- Closes the gap round a 4 mm cable where it leaves a plastic outlet box, and keeps the cable from bending sharply at the wall.
- The box stands on a flat metal face, which is the datum. The cable's axis is 5 mm above it.
- The end wall is 1.5 mm thick, with an opening 6.5 mm wide: round at the top about the cable's axis, and open down to the metal face.
- Just inside that wall is a slot, from the metal face up to the roof at 8.5 mm. Its draft narrows it from 1.8 mm long at the metal face to 1.5 mm at the roof, and the box's sloping sides narrow it from 18 mm wide to 14 mm.
- The box is lowered over cable and grommet together, then screwed down. The cable's plug is fitted afterwards.
- Dry indoor air, about 80 °C. A separate clamp takes the pull.
- 5,000 a year.

Since the box comes down from above, the grommet can be a plain shape that is trapped, with no lips to pull through a hole. NBR stands 80 °C and presses in a two-plate mould that parts at the flange.

The flange fills the slot's length and height: 1.8 mm thick, 8.5 mm high from metal face to roof, and 9.3 mm wide. That is 1.4 mm more than the opening on each side, so the grommet can't be drawn out. The slot's draft pinches the flange by up to 0.3 mm at the roof, and the rubber has room to bulge sideways. Next to it a neck of the opening's own outline fills the 1.5 mm wall.

Outside, a round nose 6.3 mm across runs on for 2.5 mm and tapers slightly. It spreads the cable's bend beyond the wall's edge.

The bore is 3.5 mm, 0.5 under the cable, so the rubber grips the jacket all round and closes the gap. The grommet slides on before the plug is fitted, so it needs no slit.

The model, in CadQuery:

```python
"""Brake grommet: z runs along the cable from the flange's inner face, y up from the metal face."""

import math
import cadquery as cq

BRAKE_OUTLET = dict(at=92, length=18, nose=0.5, base=21, top=16, height=10, wall=1.5, screws=(9,), across=7, cable=4, cable_z=5, bush=6.5, foot=0, corner=1.2, saddle=6.4)
OUTLET_DRAFT = 1
GROMMET_NOSE, GROMMET_FLANGE = 2.5, 1.4
GROMMET_GRIP = 0.5  # the bore is so much under its cable: 0.25 a side, a sixth of the neck's wall


def lean(height, degrees):
    return height * math.tan(math.radians(degrees))


def level(z):
    return cq.Workplane("XY", origin=(0, 0, z))


def arch(plane, width, centre, foot=0):
    """A round-topped outline about the cable's centre, standing on the metal face."""
    flare = lean(centre + foot, OUTLET_DRAFT)
    return (
        plane.moveTo(width / 2, centre)
        .threePointArc((0, centre + width / 2), (-width / 2, centre))
        .lineTo(-width / 2 - flare, -foot)
        .lineTo(width / 2 + flare, -foot)
        .close()
    )


o = BRAKE_OUTLET

flange = level(0).box(
    o["bush"] + 2 * GROMMET_FLANGE,
    o["height"] - o["wall"] + o["foot"],
    o["wall"] + 0.3,
    centered=(True, False, False),
).translate((0, -o["foot"], 0))
neck = arch(level(o["wall"] + 0.3), o["bush"], o["cable_z"], o["foot"]).extrude(o["wall"])
nose = (
    level(2 * o["wall"] + 0.3)
    .moveTo(0, o["cable_z"])
    .circle(o["bush"] / 2 - 0.1)
    .extrude(GROMMET_NOSE, taper=3)
)
bore = (
    level(0)
    .moveTo(0, o["cable_z"])
    .circle((o["cable"] - GROMMET_GRIP) / 2)
    .extrude(2 * o["wall"] + 0.3 + GROMMET_NOSE)
)

result = flange.union(neck).union(nose).cut(bore)
```
